Staff lead a surgical robot's tool head to its starting place by a grip on its flank. The grip mounts on a 4 mm aluminium plate inside the head; the plate's outer face is the datum, and one 5.5 mm hole on the grip's axis can be reached from behind. The head's shell surrounds it: at 52 mm from the datum the grip passes a 13 mm hole at the bottom of a round dish about 15 mm deep, and it must not touch the shell. Gloved fingers push, pull and twist with up to 30 N in any direction. The grip is wiped with disinfectant. We need 50 a year.

The shape is a thin neck with a broad grip, at 50 a year, so I have it machined from aluminium 6061-T6 in one piece, then painted. A print in PA12 would be too soft for the neck, as the sums below show. The foot's face and the thread stay bare, since paint there would creep under the screw's clamping. The grip weighs about 72 g, against 27 g in PA12.

The neck is 12 mm thick and leaves 0.5 mm all round in the shell's hole. Past the shell it steps up to 17 mm and flares into the grip. The grip is a rounded triangle, 6 mm thick, whose back stands 26 mm above the bottom of the dish, so gloved fingers fit behind it. Its back edge is rounded by 1 mm, so that the metal doesn't cut a glove. The triangle lets the hand feel which way it points.

The root of the neck is the weak place. There 30 N at 84 mm makes 2.5 N m; with the M5 thread the section modulus is 165 mm³, which gives 15 MPa. The one M5 screw then sees about 420 N over the neck's 6 mm radius.

The grip must not touch the shell when it is pushed sideways, and that settles the material. In PA12, with a modulus of about 1700 MPa and a second moment of 1018 mm⁴, 30 N at 84 mm would bend the neck 1.6 mm at the shell's hole, where it has 0.5 mm. In aluminium, with a modulus of 69 000 MPa, the neck bends 0.04 mm. An M5 x 16 screw from behind passes the 4 mm plate and goes 12 mm into the foot, whose M5 thread is 14 mm deep. The screw has 0.25 mm of play in the plate's hole, so the neck is set to the middle of the shell's hole as it is tightened.

Only the clamping of that one screw keeps the grip from turning, so it must be drawn up firmly and checked in service. 30 N on a corner of the triangle, 35 mm off the axis, twists the grip with 1.05 N m. At a friction of 0.2 and a mean radius of 4.6 mm, that takes 1.1 kN of clamping, which a tapping screw in PA12 would lose as the plastic creeps. The M5 screw in aluminium, tightened to 5 N m, clamps with about 5 kN and holds it.

The part in CadQuery (millimetres):

```python
"""Knob."""

import cadquery as cq

PITCH = {5: 0.8}

KNOB_NECK, KNOB_LONG = 52, 84


def tap(body, m, depth):
    """Blind thread up from z = 0, with the tap drill two pitches deeper."""
    thread = cq.Workplane("XY").circle(m / 2).extrude(depth)
    core = cq.Workplane("XY").circle((m - PITCH[m]) / 2).extrude(depth + 2 * PITCH[m])
    return body.cut(thread.union(core))


def make_knob():
    """The operator leads the head by it; z = 0 lies on the near side plate."""
    outline = (
        cq.Sketch()
        .polygon([(-40, 26), (0, 31), (40, 26), (0, -46), (-40, 26)])
        .vertices("<X or >X or <Y")
        .fillet(17)
        .reset()
        .vertices(">Y")
        .fillet(120)
        .reset()
    )
    knob = (
        cq.Workplane("XY", origin=(0, 0, KNOB_LONG - 6))
        .placeSketch(outline)
        .extrude(6)
        .faces("<Z")
        .edges()
        .fillet(1)  # gloved fingers pull on this edge
    )
    stem = (
        cq.Workplane("XZ")
        .polyline([
            (0, 0),
            (6, 0),
            (6, KNOB_NECK + 4),
            (8.5, KNOB_NECK + 4),
            (8.5, KNOB_LONG - 12),
            (13, KNOB_LONG - 5),
            (0, KNOB_LONG - 5),
        ])
        .close()
        .revolve(360, (0, 0, 0), (0, 1, 0))
    )
    knob = knob.union(stem).faces(">Z").edges().fillet(3)
    return tap(knob, 5, 14)  # the foot's face and this thread stay free of paint


result = make_knob()
```
